The fan of our sprayer blows upward through a steel duct, 120 × 60 mm outside with a 2 mm wall, into a removable boom section. I want the joint's lower half, on top of the duct.

From the duct's axis, with x along its 120 mm side: the boom's flange comes down with four 6.6 mm holes at x = ±45, y = ±44. A rubber gasket lies between, squeezed to 1.6 mm by washers round the screws. The screws are M6 and go in from above, because nobody can reach underneath with a spanner. A plate stands 70 mm ahead of the axis in y.

The joint holds 2 kPa of air and carries about 5 kg of pipe and spray heads, centred 95 mm higher, over rough ground. Wet outdoors. 30 a year.

With no access from below, the threads have to be in this part. I cut it from 6 mm S235, which gives the M6 screws one diameter of thread and stays flat between them under the gasket.

The load is small. At three times gravity, 5 kg acting 95 mm up makes 14 N m. Across the 88 mm between the screw rows that is 160 N, shared by two screws.

The opening is 116 × 56 mm, the same as the duct's bore, so the plate sits on the tube's end and leaves no step in the air. Outside it measures 140 × 108 mm. That leaves 10 mm beside the duct's short sides for the weld, and 10 mm from the screw centres to the long edges. The front edge is 54 mm from the axis, 16 mm clear of the plate ahead. It is laser-cut, tapped, welded on and powder-coated with the fan housing.

The part in FreeCAD (millimetres):

```python
"""Duct flange."""

import FreeCAD as App
import Part
from FreeCAD import Vector

SIDES = (-1, 1)  # left, right
DUCT = (120, 60, 2)
DUCT_FLANGE = (140, 108, 6)
DUCT_BOLTS = (45, 44)


def grid(width, height):
    return [(a * width / 2, b * height / 2) for b in SIDES for a in SIDES]


def holes(d, points, start=-50, end=50):
    return [Part.makeCylinder(d / 2, end - start, Vector(*p, start)) for p in points]


def rounded_box(width, height, radius, thickness):
    box = Part.makeBox(width, height, thickness, Vector(-width / 2, -height / 2, 0))
    corners = [e for e in box.Edges if e.BoundBox.ZLength > thickness / 2]
    return box.makeFillet(radius, corners)


thickness = DUCT_FLANGE[2]
hole = 6

flange = rounded_box(*DUCT_FLANGE[:2], 8, thickness)
opening = rounded_box(DUCT[0] - 2 * DUCT[2], DUCT[1] - 2 * DUCT[2], DUCT[2], thickness)
flange = flange.cut([opening] + holes(hole, grid(2 * DUCT_BOLTS[0], 2 * DUCT_BOLTS[1])))

result = flange
Part.show(result)
```
